- Job: holds an equipment shelf above the floor plate of an indoor robot. Four stand under the front shelf and four under the rear.
- Datum: top face of the floor plate, 8 mm mild steel. The shelf, 4 mm mild steel, has its underside 149 mm above it.
- Both plates are part of a painted frame that is never taken apart.
- Load: up to 1,100 N straight down on one pillar, when the robot arm on the front shelf's stand works at peak torque.
- Dry indoor air; floors are wet-mopped.
- Eight a year.

The joint is permanent and both neighbours are mild steel, so the pillar is S235 and is welded at each end. A 30 mm square tube with 2.5 mm walls stands up by itself for welding and gives four straight seams.

It is sawn to 149 mm. Strength does not decide the section: about 250 mm² remains at the weakest place, so 1,100 N gives 4.4 MPa.

Welding closes both ends. The air inside would heat up and blow through the last of the seam, so a 4.5 mm vent is drilled through one wall at mid-height.

CAD program (build123d, mm):

```python
"""Pillar, upright along Z. The origin is at its mid-height, 74.5 mm above the floor plate's top face.

FLOOR_Z and SHELF_Z are the heights of the two plates' top faces above the ground.
"""

from functools import cache
from types import SimpleNamespace as Sizes
from build123d import *

TUBE, TUBE_WALL, TUBE_R = 30, 2.5, 4
FLOOR_Z = 282
SHELF_Z, SHELF_T = 435, 4
PY = (0, 1, 0)
LOW = (Align.CENTER, Align.CENTER, Align.MIN)
HOLES = []


def outline(*points, on=Plane.XY):
    """A closed outline; a third number rounds that corner."""
    with BuildSketch(on) as sketch:
        Polygon(*[p[:2] for p in points], align=None)
        for x, y, *radius in points:
            if radius and radius[0]:
                fillet(sketch.vertices().sort_by_distance((x, y, 0))[0], radius[0])
    return sketch.sketch


def rectangle(x0, x1, y0, y1, r=0, on=Plane.XY):
    return outline((x0, y0, r), (x1, y0, r), (x1, y1, r), (x0, y1, r), on=on)


def boss(points, way, d, length, mode=Mode.ADD):
    with Locations(*[Plane(p, z_dir=way) for p in points]):
        Cylinder(d / 2, length, align=LOW, mode=mode)


def drill(points, way, d, depth, **more):
    """Holes along way. m: threaded; sunk: the diameter of a countersink; reamed: a fit."""
    HOLES.extend(Sizes(**{"at": Vector(p), "way": Vector(way), "d": d, "depth": depth, "m": 0, "sunk": 0, "reamed": False, "thread": 0} | more) for p in points)
    boss(points, way, d, depth, Mode.SUBTRACT)


def square_tube(length):
    half = TUBE / 2
    extrude(rectangle(-half, half, -half, half, TUBE_R), length / 2, both=True)
    inner = half - TUBE_WALL
    extrude(rectangle(-inner, inner, -inner, inner, TUBE_R - TUBE_WALL), length / 2, both=True, mode=Mode.SUBTRACT)


def on_wall(way, places):
    return [Vector(0, 0, z) - Vector(way) * TUBE / 2 for z in places]


def wall_holes(way, d, places, both=False):
    """Holes in a square tube, drilled along way through one wall or both."""
    drill(on_wall(way, places), way, d, TUBE if both else TUBE_WALL)


@cache
def make_pillar():
    with BuildPart() as part:
        square_tube(SHELF_Z - SHELF_T - FLOOR_Z)
        wall_holes(PY, 4.5, [0])  # vent
    return part.part


result = make_pillar()
```
